The blade disc of a robotic lawn mower hangs under its motor. This hub joins the two.

- Datum: the shoulder where the motor's shaft steps from 10 to 8 mm; sizes run down from it.
- Shaft end: 8 mm, one flat leaving 7 mm, 7.2 mm long, with an M4 thread inside. A screw with a 12 mm washer clamps the hub against the shoulder.
- The disc's upper face lies at 7.5. It has a 13 mm central opening and a centring ring 31.2 mm inside.
- Three M4 screws on a 22 mm circle come up through the disc and reach 5 mm past its face.
- Fixed screw heads hang down to 1.6, from 15 mm off the axis outward.
- 0.15 Nm at 2,400 rpm; wet grass and sap.
- 60,000 a year.

Wet grass rules out plain steel, and the three threads must outlast many disc changes. Sintered stainless steel meets both at this volume. The press makes two levels and the flatted bore; only the three M4 holes are drilled and tapped.

The boss is 14 mm across and 7.5 mm long, 0.3 mm longer than the shaft end. The washer therefore clamps the hub itself against the shoulder. The bore is 8.03 mm with one flat. At 0.15 Nm that flat sees about 9 MPa, even with no help from the clamped faces.

The flange is 31 mm across, so it centres in the disc's ring with 0.2 mm of play. Its top passes 0.9 mm below the fixed screw heads. It is 5 mm thick, so the screws engage over their full 5 mm. The holes keep 2.5 mm of metal to the rim.

The model, in FreeCAD:

```python
"""Disc hub.

z runs up from the ground, with the mower set to cut at 45 mm. The shaft's shoulder, from which the brief measures down, is at HUB_TOP, z = 56.5.
"""

import math
import FreeCAD as App
import Part
from FreeCAD import Vector

WALL = 3.0
CUT_Z = 45
BLADE = (35, 18, 0.6)
BLADE_PLAY = 0.4
DISC_Z = CUT_Z + BLADE[2] + BLADE_PLAY
HUB_BOTTOM, HUB_TOP, HUB_PCD = DISC_Z + WALL, CUT_Z + 11.5, 22


def unit(angle, r=1.0):
    return (r * math.cos(math.radians(angle)), r * math.sin(math.radians(angle)))


def rod(d, z0, z1, at=(0, 0)):
    return Part.makeCylinder(d / 2, z1 - z0, Vector(*at, z0))


def around(count, radius, start=0.0):
    return [unit(start + 360 * k / count, radius) for k in range(count)]


def flatted(d, across, z0, z1, flats=2):
    """A round with one or two flats; across is the size over them."""
    low = -across / 2 if flats == 2 else d / 2 - across
    high = across / 2 if flats == 2 else d
    return rod(d, z0, z1).common(Part.makeBox(high - low, 2 * d, z1 - z0, Vector(low, -d, z0)))


hub = rod(31, HUB_BOTTOM, HUB_BOTTOM + 5).fuse(rod(14, HUB_BOTTOM, HUB_TOP)).removeSplitter()
hub = hub.cut([flatted(8.03, 7.03, HUB_BOTTOM, HUB_TOP, 1), *[rod(4, HUB_BOTTOM, HUB_TOP, at) for at in around(3, HUB_PCD / 2, 60)]])

result = hub.removeSplitter()
Part.show(result)
```
